- Connects a thin wire to the end of a turning steel shaft, in the hub of a toy's lit propeller. Wire and contact turn with the shaft.
- Datum: the floor of a square well in the hub, about 6.8 mm wide, with the shaft in its middle.
- The shaft is 2 mm across and stands 1.6 mm above the floor. Its last 0.4 mm narrows to 1.5 mm.
- The hub is ABS, so no soldering is possible once the contact is in place.
- Current under 0.1 A at 3.7 V.
- It must hold while the propeller turns at 665 rpm, and when the toy is shaken or dropped.
- Fitted by hand with a single push, 200,000 times a year.

The wire has to be soldered on before the contact meets the hub, so the joint with the shaft must be a push fit. I stamp a 6 mm square from 0.2 mm phosphor bronze, which springs and takes solder. It drops into the well with about 0.4 mm to spare on each side.

A 1.7 mm hole in the middle finds the shaft's 1.5 mm tip. Two slits, 0.5 mm wide and 4.4 mm long, run past the hole and leave two tongues, 1.5 mm wide. The full 2 mm shaft is 0.15 mm too large for them on each side, so it turns them up as it comes through. Their edges then bite if the contact tries to lift, and the same bite makes the electrical contact. The piece stays flat, so the die needs no bending station.

CAD program (CadQuery, mm):

```python
"""Shaft contact. A push-on tag: its wire is soldered on first, and its two tongues then bite the end of the propeller's shaft."""

import cadquery as cq

BOTH = (-1, 1)
CONTACT_W = 6
CONTACT_T = 0.2
CONTACT_HOLE = 1.7
CONTACT_SLIT = (0.5, 4.4)
CONTACT_TONGUE = 1.5


def contact_slits():
    return [(s * (CONTACT_TONGUE + CONTACT_SLIT[0]) / 2, 0) for s in BOTH]


# The tongues are drawn flat, as stamped; the shaft turns them up
slits = (
    cq.Workplane("XY")
    .pushPoints(contact_slits())
    .box(*CONTACT_SLIT, CONTACT_T, centered=(True, True, False))
    .edges("|Z")
    .fillet(0.2)
)
contact = (
    cq.Workplane("XY")
    .box(CONTACT_W, CONTACT_W, CONTACT_T, centered=(True, True, False))
    .edges("|Z")
    .fillet(0.8)
    .faces(">Z")
    .workplane()
    .hole(CONTACT_HOLE)
    .cut(slits)
)

result = contact
```
